- Lets water and sound through the bow plate of an amphibious robot to the hydrophones behind it, and keeps out stones over 10 mm.
- Datum: the plate's front face, at the middle of its window.
- Window: 72.6 wide, 42.6 high, in 1.2 mm sheet.
- The plate has no fasteners of its own. It lies against the front edges of the hull's sides, and only this louvre and the left one keep it there.
- Two M3 threaded bosses, 10 across, end 5 behind the face, 25 to each side of the middle.
- The hull's wall lies 13 behind the face.
- It meets drifting debris and kerbs head-on, in silty and brackish water, and is hosed clean.
- 25 a year.

Slats, frame and screw seats would need several pieces in sheet metal. Powder printing makes them as one in PA12, without a tool, which suits 25 a year.

A frame of 76 × 48 mm covers the window's edge by 1.7 mm at the sides and 2.7 mm above and below, which keeps the plate on the hull. It stands 6 mm proud, so debris meets the frame first. Behind it a 72 × 42 sleeve centres the louvre with 0.3 mm to spare and ends 3 mm before the hull.

Four slats, 1.4 mm thick at 8 mm pitch, leave gaps of 6.6 mm; the outermost gaps are about 7 mm. Each slat stands further back than the one below. Their ends run into a raked bead on each side wall, which stiffens them.

Two 3 mm seats rest on the bosses. The screws thus clamp solid nylon against metal.

The part in build123d (millimetres):

```python
"""Right bow louvre."""

from build123d import *

SIDES = (-1, 1)
CLEAR = {2: 2.4, 2.2: 2.6, 2.5: 2.9, 2.9: 3.4, 3: 3.4, 3.5: 4, 4: 4.5, 5: 5.5, 6: 6.6, 10: 10.2}
TUB_BOW = -287
WELD_BOSS_H = 8
BOW_LINE = [(-300, 161), (-300, 99), (-263, 79)]
LOUVRE_SIZE = (76, 48)
LOUVRE_PROUD = 6
SLATS = 4
SLAT_RAKE = 0.3
LOUVRE_SCREW_X, LOUVRE_SEAT_T = 25, 3
LOW = (Align.CENTER, Align.CENTER, Align.MIN)


def outline(*points, on=Plane.XY):
    """A face through corners (u, v); a third number rounds that corner."""
    with BuildSketch(on) as face:
        Polygon(*[p[:2] for p in points], align=None)
        for p in points:
            if len(p) > 2:
                fillet(face.vertices().sort_by_distance((p[0], p[1], 0))[0], p[2])
    return face.sketch if face.sketch.faces()[0].normal_at().dot(on.z_dir) > 0 else outline(*points[::-1], on=on)


def slab(size, radius, at=(0, 0), on=Plane.XY):
    """A rectangle with round corners."""
    with BuildSketch(on) as face:
        with Locations(at):
            RectangleRounded(*size, radius)
    return face.sketch


def boss(d, z0, z1, spots=((0, 0),), on=Plane.XY, mode=Mode.ADD):
    with Locations(*[on.location * Pos(*spot, min(z0, z1)) for spot in spots]):
        Cylinder(d / 2, abs(z1 - z0), align=LOW, mode=mode)


def hole(d, z0, z1, spots=((0, 0),), on=Plane.XY):
    boss(d, z0, z1, spots, on, Mode.SUBTRACT)


def block(xs, ys, zs, on=Plane.XY, mode=Mode.ADD):
    with Locations(on.location * Pos(min(xs), min(ys), min(zs))):
        Box(*(max(span) - min(span) for span in (xs, ys, zs)), align=(Align.MIN,) * 3, mode=mode)


def both(size):
    return -size, size


fairing = False

w, h = LOUVRE_SIZE
back, pitch = BOW_LINE[0][0] - TUB_BOW + WELD_BOSS_H, (h - 8) / (SLATS + 1)
with BuildPart() as louvre:
    extrude(slab(LOUVRE_SIZE, 3), LOUVRE_PROUD)
    chamfer(louvre.edges().group_by(Axis.Z)[-1], 0.6)
    extrude(slab((w - 4, h - 6), 2), -10)
    extrude(slab((w - 7, h - 8.5), 1.5, on=Plane.XY.offset(-10)), 20, mode=Mode.SUBTRACT)
    for k in range(SLATS):
        y = (k - (SLATS - 1) / 2) * pitch
        front = -SLAT_RAKE * y - 1
        block(both(w / 2 - 3), (y - 0.7, y + 0.7), (min(back + 0.2, front - 2.6), front))
    for s in SIDES:  # a raked bead on each side wall, which the slats end in
        bead = [(y, rise - SLAT_RAKE * y) for k, rise in ((-1, -2), (1, -2), (1, -0.5), (-1, -0.5)) for y in [k * (h / 2 - 4)]]
        extrude(outline(*bead, on=Plane.YZ.offset(s * (w / 2 - 4))), 0.8, both=True)
    for s in SIDES:  # seats for the screws
        block((s * (LOUVRE_SCREW_X - 5), s * (w / 2 - 3)), both(pitch / 2 + 0.5), (back, back + LOUVRE_SEAT_T))
    hole(CLEAR[3], back, 0, [(s * LOUVRE_SCREW_X, 0) for s in SIDES])
    if fairing:
        with BuildSketch(Plane.YZ.offset(1 - w / 2)):
            Polygon((3 - h / 2, 0), (h / 2 - 3, 0), (h / 2 - 3, 1), (3 - h / 2, LOUVRE_PROUD - 1), align=None)
        with BuildSketch(Plane.YZ.offset(-w / 2 - 38)):
            Polygon((1 - h / 2, 0), (3 - h / 2, 0), (3 - h / 2, 1), (1 - h / 2, 1), align=None)
        loft(ruled=True)

result = louvre.part
```
